- Carries the bonded tyre of a driven robot wheel and takes its torque from the axle.
- All positions run outward from the tyre's inner edge.
- Tyre: bore 150 mm, from 0 to 40 mm.
- Fixed bearing housing: 54 mm across, reaching out to 29 mm; it must sit inside the wheel.
- Axle: 20 mm, ending at 51.5 mm. A spacer 26 mm across offers a shoulder at 34 mm; a 30 mm washer clamps at 52 mm.
- Key: 6 mm wide, 14 mm long with round ends, from 35 to 49 mm, standing 2.5 mm out of the axle.
- Loads: 350 N on the tyre, 12 N m peak torque.
- Indoors; 600 a year.

The tyre must sit over the bearings, so the rim is a cup that opens toward the robot. Its bore of 138 mm is 34 mm deep and leaves 5 mm between the web and the end of the housing.

I turn it from a slice of 6061 bar. At 600 a year that needs no casting tool. The wall under the tyre and the web are both 6 mm thick.

A boss of 44 mm carries on to 52 mm, which gives the axle 18 mm of bore and the washer a flat seat. The keyway is broached right through, 12.8 mm from the axis. At 12 N m the key bears 1,200 N on 8 × 2.5 mm of straight flank, or 60 MPa, well below the alloy's yield. The bore is 0.03 mm over the axle's size, so the wheel slides on and the end screw clamps it.

The model, in OpenSCAD:

```openscad
// Wheel rim.

$fn = 192;

TYRE_W = 40;
TRACK = 440;
WHEEL_BEARING = [20, 42, 12];
WEB_X = 234;
HUB_END = 252;
RIM_D = 150;
RIM_BORE = 138;
RIM_BOSS = 44;
RIM_X = (TRACK - TYRE_W) / 2;
WHEEL_KEY = [6, 14];
HUB_KEYWAY = 12.8;

web = WEB_X - RIM_X;
end = HUB_END - RIM_X;
bore = WHEEL_BEARING[0] / 2 + 0.015;
eps = 0.01;

// A solid of revolution about z, from its half section as radius and height.
module turned(points) {
    rotate_extrude()
        polygon(points);
}

difference() {
    turned([
        [RIM_BORE / 2, 0],
        [RIM_D / 2, 0],
        [RIM_D / 2, TYRE_W - 1],
        [RIM_D / 2 - 1, TYRE_W],
        [RIM_BOSS / 2, TYRE_W],
        [RIM_BOSS / 2, end - 1],
        [RIM_BOSS / 2 - 1, end],
        [bore, end],
        [bore, web + 0.5],
        [bore + 0.5, web],
        [RIM_BORE / 2, web]
    ]);
    translate([0, -WHEEL_KEY[0] / 2, -eps])
        cube([HUB_KEYWAY, WHEEL_KEY[0], end + 2 * eps]);
}
```
